This arm carries a robot vacuum's right drive wheel with its motor and greased gears, and swings 23° down from a stop on the hood at y = −21.6 mm, measured from the pivot axis with x to the rear, y down and z outboard from the motor's face. The motor, 24.4 mm in diameter and 30.8 long, lies on the pivot inboard of z = 0, with two M3 screws 17 mm apart, and round it the arm turns in a 27.45 mm saddle near z = −23; gear pins of 2 × 14 mm stand at x = 15 and 33, the axle's 13 × 4 mm ball bearing sits at x = 51, and the gears, up to 14.5 mm in radius, end at a lid at z = 13. A spring pulls rearward with 10 N at x = −5.5, y = −28, z = 6.7, the wheel at z = −10 takes up to 36 N, and 200,000 arms are needed a year.

One moulding holds motor, pins and bearing, so one tool sets all gear centres. Glass-filled PA6 keeps them stiff. The mould parts at the case's floor: gears on one side, motor sleeve on the other.

The wheel overhangs its bearing by 12 mm, and the axle's outer end is held about 12 mm beyond it, so the bearing takes 36 × 24/12 = 72 N from that load alone. On 13 × 4 mm of seat that is 1.4 MPa. The seat is 0.08 mm tight.

The case has 1.5 mm walls and a 1.6 mm floor. The sleeve ends in a 27.2 mm journal, 0.25 mm smaller than its saddle; its wall thins there to about 0.9 mm, the arm's thinnest. Two of the three screw bosses stand at y = ±19.2, and the upper one reaches −21.6, so it is also the stop. A 3 mm thick horn takes the spring in a 2.4 mm eye. A groove round the first pin's boss clears the gear's gate mark.

The part in build123d (millimetres):

```python
"""Right arm."""

import math
from build123d import *

SIDES = (1, -1)  # the motor's two screws, above and below its shaft
DRAFT = 0.6
SMALL_PILOT = 1.75
SMALL_BOSS = 4.8
ARM_X = 119
ARM_DEPTH = 13
ARM_NOSE_R = 14.2
ARM_TAIL_R = 17.6
GUARD_R = 27
ARM_EARS = [(48, -19.2), (48, 19.2), (19, 17.4)]
HORN = (-5.5, 28)
HORN_EYE = 2.4
SPRING_X = 125.7
JOURNAL_R = 13.6
AXLE_D = 5
WHEEL_BEARING = (AXLE_D, 13, 4)
WHEEL_STAGES = [(0.5, 10, 50, 0.35), (0.6, 14, 46, 0.25), (0.8, 10, 35, 0.35)]
BRUSH_STAGES = [(0.5, 10, 64, 0.35), (0.5, 10, 64, 0.35)]
ROLLER_STAGES = [(0.5, 10, 72, 0.35), (0.6, 28, 32, 0)]
PIN_SEAT = 1.98
LEAD_IN = 0.4
GEAR_GATE_R, GATE_ROOM = 3.8, 0.6  # the compound gears are gated outside their thrust bosses; the room in which a gate's vestige runs
ARM_PIN_Z = (-2, 1.6)
CASE_WALL, CASE_FLOOR = 1.5, 1.6
WHEEL_SPANS, BRUSH_SPANS, ROLLER_SPANS = ([m * (a + b) / 2 for m, a, b, _ in stages] for stages in (WHEEL_STAGES, BRUSH_STAGES, ROLLER_STAGES))
ARM_L = sum(WHEEL_SPANS)
WHEEL_MOTOR = (24.4, 30.8, 17, 5.9, 6.4, 3)


def poly(points, r=0):
    """A polygon; r, or a third number at a corner, rounds it."""
    face = Face(Wire.make_polygon([p[:2] for p in points]))
    for p in points:
        if radius := p[2] if len(p) > 2 else r:
            face = face.fillet_2d(radius, [face.vertices().sort_by_distance((*p[:2], 0))[0]])
    return face if face.normal_at().Z > 0 else -face


def rect(x0, x1, y0, y1, r=0):
    return poly([(x0, y0), (x1, y0), (x1, y1), (x0, y1)], r)


def disc(d, at=(0, 0)):
    return Face(Wire.make_circle(d / 2, Plane((*at, 0))))


def ring(outer, inner, at=(0, 0)):
    return disc(outer, at) - disc(inner, at)


def path(*steps):
    """A closed outline: each step is a point, or (a point on the way, the end) for an arc."""
    edges, here = [], steps[0]
    for step in (*steps[1:], steps[0]):
        arc = isinstance(step[0], tuple)
        if arc or math.dist(here, step) > 1e-6:
            edges.append(Edge.make_three_point_arc(here, *step) if arc else Edge.make_line(here, step))
        here = step[1] if arc else step
    face = Face(Wire(edges))
    return face if face.normal_at().Z > 0 else -face


def link(a, ra, b, rb):
    """Two circles and the tangents between them."""
    way, lean = math.atan2(b[1] - a[1], b[0] - a[0]), math.acos((ra - rb) / math.dist(a, b))
    on = lambda c, r, t: (c[0] + r * math.cos(way + t), c[1] + r * math.sin(way + t))
    return path(on(a, ra, -lean), on(b, rb, -lean), (on(b, rb, 0), on(b, rb, lean)), on(a, ra, lean), (on(a, ra, math.pi), on(a, ra, -lean)))


def prism(sketch, z0, z1, draft=DRAFT):
    """The sketch extruded from z0 to z1. It narrows toward z1 by the draft, or widens if that is negative."""
    solid = Solid.extrude(Pos(0, 0, z0) * sketch.face(), (0, 0, z1 - z0))
    if not draft:
        return solid
    walls = [f for f in solid.faces() if abs(f.normal_at().Z) < 0.5]
    return solid.draft(walls, Plane((0, 0, z0), z_dir=(0, 0, z1 - z0)), draft)


def peg(d, at, z0, z1, draft=DRAFT):
    plane, h = Plane((*at, z0), x_dir=(1, 0, 0), z_dir=(0, 0, z1 - z0)), abs(z1 - z0)
    return Solid.make_cone(d / 2, d / 2 - h * math.tan(math.radians(draft)), h, plane) if draft else Solid.make_cylinder(d / 2, h, plane)


def hole(d, at, z0, z1):
    return peg(d, at, z0, z1, 0)


def turned(profile, a=0, b=360):
    """A profile in (r, z) revolved about z from angle a to angle b, in degrees from -y toward +x."""
    face = profile if isinstance(profile, Face) else poly(profile)
    return Solid.revolve(Rot(0, 0, a - 90) * Rot(90, 0, 0) * face, b - a, Axis.Z)


def seat(d, at, mouth, floor, lead=LEAD_IN):
    """A straight bore with a lead-in chamfer at its mouth."""
    return Pos(*at) * turned([(0, mouth), (d / 2 + lead, mouth), (d / 2, mouth + math.copysign(lead, floor - mouth)), (d / 2, floor), (0, floor)])


def pad(*solids):
    add([s for solid in solids for s in solid.solids()])


def pocket(*solids):
    add([s for solid in solids for s in solid.solids()], mode=Mode.SUBTRACT)


def arm_outline(inset=0):
    return link((0, 0), ARM_NOSE_R - inset, (ARM_L, 0), ARM_TAIL_R - inset)


def motor_holes(motor, at, z0, z1):
    *_, screws, _, boss, thread = motor
    return [hole(boss + 0.1, at, z0, z1), *(hole(thread + 0.2, (at[0], at[1] + s * screws / 2), z0, z1) for s in SIDES)]


ARM_PINS = [(WHEEL_SPANS[0], 0), (sum(WHEEL_SPANS[:2]), 0)]


def make_left_arm():
    axle, shoulder = (ARM_L, 0), 96.9 - ARM_X
    with BuildPart() as part:
        pad(prism(arm_outline(), 0, ARM_DEPTH), *(peg(SMALL_BOSS, at, 0, ARM_DEPTH) for at in ARM_EARS), prism(disc(2 * GUARD_R, axle) & rect(0, 90, -40, 0), 0, CASE_FLOOR, 0))
        pocket(prism(arm_outline(CASE_WALL), ARM_DEPTH, CASE_FLOOR))
        # Sleeve round the motor, on which the arm swings; horn for the spring; seats of pins and bearing
        pad(peg(2 * ARM_NOSE_R, (0, 0), 0, shoulder), peg(2 * JOURNAL_R, (0, 0), shoulder, shoulder - 3, 0.9),
            prism(link((-2, 13), 5.5, HORN, 3.7) - arm_outline(1) - disc(HORN_EYE, HORN), SPRING_X - ARM_X - 1.5, SPRING_X - ARM_X + 1.5, 0),
            hole(5, ARM_PINS[0], 0, 1.8), peg(5, ARM_PINS[0], 0, -3), peg(5, ARM_PINS[1], 1, 5), peg(WHEEL_BEARING[1] + 3.6, axle, 1, 5))
        pocket(peg(WHEEL_MOTOR[0] + 0.1, (0, 0), 0, shoulder - 4, -0.9), *motor_holes(WHEEL_MOTOR, (0, 0), -1, 3),
               *(seat(PIN_SEAT, at, mouth, z, 0.3) for at, mouth, z in zip(ARM_PINS, (1.8, 5), ARM_PIN_Z)), seat(WHEEL_BEARING[1] - 0.08, axle, 0, WHEEL_BEARING[2]), hole(WHEEL_BEARING[1] - 2, axle, 0, 6),
               *(peg(SMALL_PILOT, at, ARM_DEPTH, 1.5) for at in ARM_EARS))
        pocket(prism(ring(2 * GEAR_GATE_R + 2.4, 5, ARM_PINS[0]), 1.8 - GATE_ROOM, CASE_FLOOR, 0))  # groove for the first gear's gate
    return part.part


with BuildPart() as part:
    add(make_left_arm())
    mirror(about=Plane.XZ, mode=Mode.REPLACE)

result = part.part
```
